- Gives a pool robot's wheel its grip on wet tile and liner, without marking them.
- Datum: Z from the tyre's inner face outward, radii from the axle.
- Rim: radius 95.5 from Z 1 to 33, with a ridge 0.6 high at Z 21.5.
- Twelve ribs cross the rim from Z 1 to the ridge, 4 wide and 2 high, evenly spaced.
- Rolling diameter 206; up to 40 mm of width is free.
- Drive torque: 5.7 N m at worst, if one wheel takes it all.
- Pushed on by hand from outside, without glue. Sun, chlorine and sand.
- 120,000 a year, four to a robot.

Without glue, the tyre has to hold by shape. It is moulded 1.5 % under the rim's size and stretched on. A groove sits on the rim's ridge, and a 3 mm lip closes over the outer edge, so it can't creep sideways.

The stretch also pushes the tread out. TPU hardly changes its volume, so 1.4 mm at the bore becomes about 1.3 mm at the crown: a tyre moulded 206 across would measure some 208.5 on the wheel. That is 2.5 mm too much, and it would lift the brush, which reaches only 1 mm below tyres of 206, off the floor. So the tread, the notches and the floors of the rib grooves are all moulded 1.3 mm of radius further in: the crown is about 203.3 across off the wheel, and 206 on it.

Stretch alone might slip when wet, so twelve grooves take the rim's ribs. At 5.7 N m each rib pushes with about 5.7/0.0965/12 = 5 N on some 40 mm² of flank, which is very little. The grooves have 0.1 mm of play a side at the ridge, and draft opens it to 0.5 mm at Z 1. So the ribs push near the ridge first, but even on a quarter of the flank that is only 0.5 N/mm².

TPU resists wear and is soft enough to strip off the mould's core past the small groove. The mould parts at the crown. From each side, 30 skewed notches run in almost to the middle, staggered by half a pitch, so water can leave and an edge is always near the ground. They are up to 2.3 mm deep and leave nearly 3 mm of material over the rim's ribs. The tyre is 36 mm wide.

The part in CadQuery (millimetres):

```python
"""Tyre."""

import math
import cadquery as cq

WHEEL_R = 103
TYRE_W = 36
TYRE_STRETCH = 0.015


def tan(degrees):
    return math.tan(math.radians(degrees))


def ring_of(shape, count, start=0):
    return cq.Workplane("XY").polarArray(0, start, 360, count).eachpoint(lambda loc: shape.val().moved(loc))


RIM_R, RIM_Z = 95.5, (1, 33)
RIM_BEAD, RIM_BEAD_Z, BEAD_FOOT = 0.6, 21.5, 1.3
TYRE_KEYS, TYRE_KEY = 12, (4, 2)  # ribs across the rim drive the tyre: their width and height
TYRE_LIP_R, TREAD_DEPTH, TREAD_BLOCKS = 90.5, 2, 30
TYRE_GROWTH = 1.3  # the tread's radius grows by this much as the tyre is stretched onto the rim
TREAD_R = WHEEL_R - TYRE_GROWTH  # as moulded


def bead(foot, crest):
    """The ridge round the rim, on which the tyre's groove sits."""
    return [(foot, RIM_BEAD_Z - BEAD_FOOT), (crest, RIM_BEAD_Z - 0.5), (crest, RIM_BEAD_Z + 0.5), (foot, RIM_BEAD_Z + BEAD_FOOT)]


def tyre_keys(play, end):
    """The grooves in the tyre for the ribs on the rim, widest at end."""
    wide, high = TYRE_KEY
    foot = RIM_R - 2
    top = RIM_R + high + play - TYRE_GROWTH  # the grooves are moulded further in, and grow with the tyre
    length, draft = RIM_BEAD_Z + play - end, 0.6
    spread = length * tan(draft)
    key = (
        cq.Workplane("XY", origin=(0, 0, end))
        .moveTo((foot + top) / 2, 0)
        .rect(top - foot + 2 * spread, wide + 2 * play + 2 * spread)
        .extrude(length, taper=draft)
    )
    return ring_of(key, TYRE_KEYS, 180 / TYRE_KEYS)


def make_tyre():
    tight, middle, edge = RIM_R * (1 - TYRE_STRETCH), TYRE_W / 2, RIM_Z[1]
    notch = [(-1, -3.6), (middle - 6, -3), (middle - 1, -0.5), (middle - 1, 2), (middle - 8, 3), (-1, 3.6)]  # along z, and round the tread
    tread = cq.Plane((0, 0, 0), (0, 0, 1), (1, 0, 0))

    tyre = (
        cq.Workplane("XZ")
        .polyline([
            (tight, 0), *bead(tight, tight + RIM_BEAD), (tight, edge), (TYRE_LIP_R, edge), (TYRE_LIP_R + 0.2, TYRE_W),
            (TREAD_R - 1.5, TYRE_W), (TREAD_R + 0.1, middle), (TREAD_R - 1.5, 0),
        ])
        .close()
        .revolve(360, (0, 0, 0), (0, 1, 0))
    )
    # the lip, the shoulders and the crown of the tread
    tyre = tyre.edges(cq.selectors.RadiusNthSelector(1)).fillet(1)
    tyre = tyre.edges(cq.selectors.RadiusNthSelector(-2)).fillet(4)
    tyre = tyre.edges(cq.selectors.RadiusNthSelector(-1)).fillet(40)

    tyre = tyre.cut(tyre_keys(0.1, -1))

    # the notches widen outward by 10 degrees a side
    depth = TREAD_DEPTH + 0.4 + 2
    inner = (
        cq.Workplane(tread)
        .workplane(offset=TREAD_R + 2)
        .polyline(notch)
        .close()
        .offset2D(depth * tan(10), "intersection")
        .extrude(-depth, taper=10)
    )
    tyre = tyre.cut(ring_of(inner, TREAD_BLOCKS))
    return tyre.cut(ring_of(inner.mirror("XY", (0, 0, middle)), TREAD_BLOCKS, 180 / TREAD_BLOCKS))


result = make_tyre()
```
